This wheel makes the suction that holds a window cleaning robot on the glass. It must reach about 3.8 kPa at 25,000 rpm.

Measured along the axis from the stop collar on the motor's shaft:
- Shaft: 3 mm, knurled at its end, 7.2 mm long beyond the collar (5.5 mm across). The torque is 27 mN m at most.
- A flat front ring with an eye of 26.4 mm is welded to the blades later. Its face lies 7.7 mm from the collar, and it gets grooves 0.4 mm deep to suit them.
- The housing is 66 mm across inside, but only 64 mm between three tongues beside the wheel's back edge. Behind the wheel, the motor's seat and the arms that carry it are 2.7 mm from the collar's face. The heads of the motor's three screws, 4 mm across and at a radius of 11 mm, are 1.1 mm from it.

Seen from the eye, the wheel turns clockwise. It is balanced on its own motor by taking material off. Damp air and drops pass through it. 100,000 a year.

Pressure comes from tip speed. The wheel is 61 mm across, which leaves 2.5 mm to the housing and 1.5 mm to its three tongues, and its blades end at a radius of 29.5 mm: 77 m/s at 25,000 rpm. Of 1.2 × 77² = 7.1 kPa, nine backward-curved blades should give about half; this is to be measured.

A free ring at the rim's 80 m/s would see 1,360 × 80² = 8.7 MPa from its own spin. In the back plate the peak from spin lies at the bore: about 0.84 × 8.7 = 7.3 MPa, and somewhat more with the blades' pull. The press on the shaft adds far more there: 0.02 mm on 3 mm is a stretch of 0.67%, which gives about 0.8 × 0.0067 × 9,000 = 48 MPa in dry nylon, and more where the knurl bites. Glass-filled nylon bears about 170 MPa dry and 100 MPa damp, so it takes that and stays stiff. Blades are 1.2 mm thick and start just outside the eye, on a 1.5 mm back plate with 0.8 mm radii at their feet. They stand 0.4 mm into the front ring's grooves, which locate them for the weld.

The bore is reamed to 2.98 mm after moulding, so it runs true and grips the 3 mm shaft up to the collar. A low rim on the back, 0.8 mm high, gives the balancing machine material to remove, and stays 1.9 mm off the arms of the motor's seat. It lies well outside the motor's screw heads, which clear the flat back by 1.1 mm.

The part in CadQuery (millimetres):

```python
"""Impeller. The stop collar's face is at z = 55.8, and the eye looks down, toward -z."""

import math

import cadquery as cq

DRAFT = 0.7
ROOT_R = 0.8  # in the corners where loaded walls meet
IMPELLER_D, EYE_D, BLADES, BLADE_Z, BACK_Z = 61, 26.4, 9, 48.1, 54.3
FAN_SHAFT = 3
IMPELLER_HOLE = 2.98
BALANCE_RIM = (27, 28.4, 0.8)  # radii and height


def turned(*corners):
    """A solid of revolution about z through (radius, z) corners."""
    return cq.Workplane("XZ").polyline(corners).close().revolve(360, (0, 0, 0), (0, 1, 0))


def blade(root, tip, width=1.2):
    """One backward-curved blade, from the eye to the rim, drafted from height root down to tip."""
    line = cq.Edge.makeThreePointArc(*[
        cq.Vector(r * math.cos(math.radians(a)), r * math.sin(math.radians(a)), 0)
        for r, a in ((EYE_D / 2 + 1.6, 0), (22, -30), (IMPELLER_D / 2 - 1.6, -50))
    ])
    points = [line.positionAt(t) for t in (0, 0.5, 1)]
    along = [line.tangentAt(t).normalized() * (width / 2) for t in (0, 0.5, 1)]
    right = [p + cq.Vector(d.y, -d.x, 0) for p, d in zip(points, along)]
    left = [p - cq.Vector(d.y, -d.x, 0) for p, d in zip(points, along)]
    return (
        cq.Workplane("XY")
        .moveTo(right[0].x, right[0].y)
        .threePointArc(right[1].toTuple()[:2], right[2].toTuple()[:2])
        .threePointArc((points[2] + along[2]).toTuple()[:2], left[2].toTuple()[:2])
        .threePointArc(left[1].toTuple()[:2], left[0].toTuple()[:2])
        .threePointArc((points[0] - along[0]).toTuple()[:2], right[0].toTuple()[:2])
        .close()
        .extrude(root - tip, taper=DRAFT)
        .mirror("XY")
        .translate((0, 0, root))
    )


IMPELLER_TOP_Z = BACK_Z + 1.5
bore = IMPELLER_HOLE

top, r = IMPELLER_TOP_Z, bore / 2
impeller = turned(
    (r, top - 0.4),
    (FAN_SHAFT / 2 + 0.3, top),
    (IMPELLER_D / 2, top),
    (IMPELLER_D / 2, BACK_Z),
    (6, BACK_Z),
    (3.7, BACK_Z - 1.6),
    (3.4, BLADE_Z + 0.5),
    (r, BLADE_Z + 0.5),
)
one_blade = blade(BACK_Z, BLADE_Z - 0.4)
for i in range(BLADES):
    impeller = impeller.union(one_blade.rotate((0, 0, 0), (0, 0, 1), i * 360 / BLADES))

# The roots of the blades and of the hub, without the outer edge of the back plate
reach = IMPELLER_D / 2 - 0.5
impeller = impeller.edges(
    cq.selectors.BoxSelector(
        (-reach, -reach, BACK_Z - 0.1), (reach, reach, BACK_Z + 0.1), boundingbox=True
    )
).fillet(ROOT_R)

# The rim from which the balancing machine takes material
inner, outer, high = BALANCE_RIM
impeller = impeller.union(
    turned((inner, top), (outer, top), (outer - 0.1, top + high), (inner + 0.1, top + high))
)

result = impeller
```
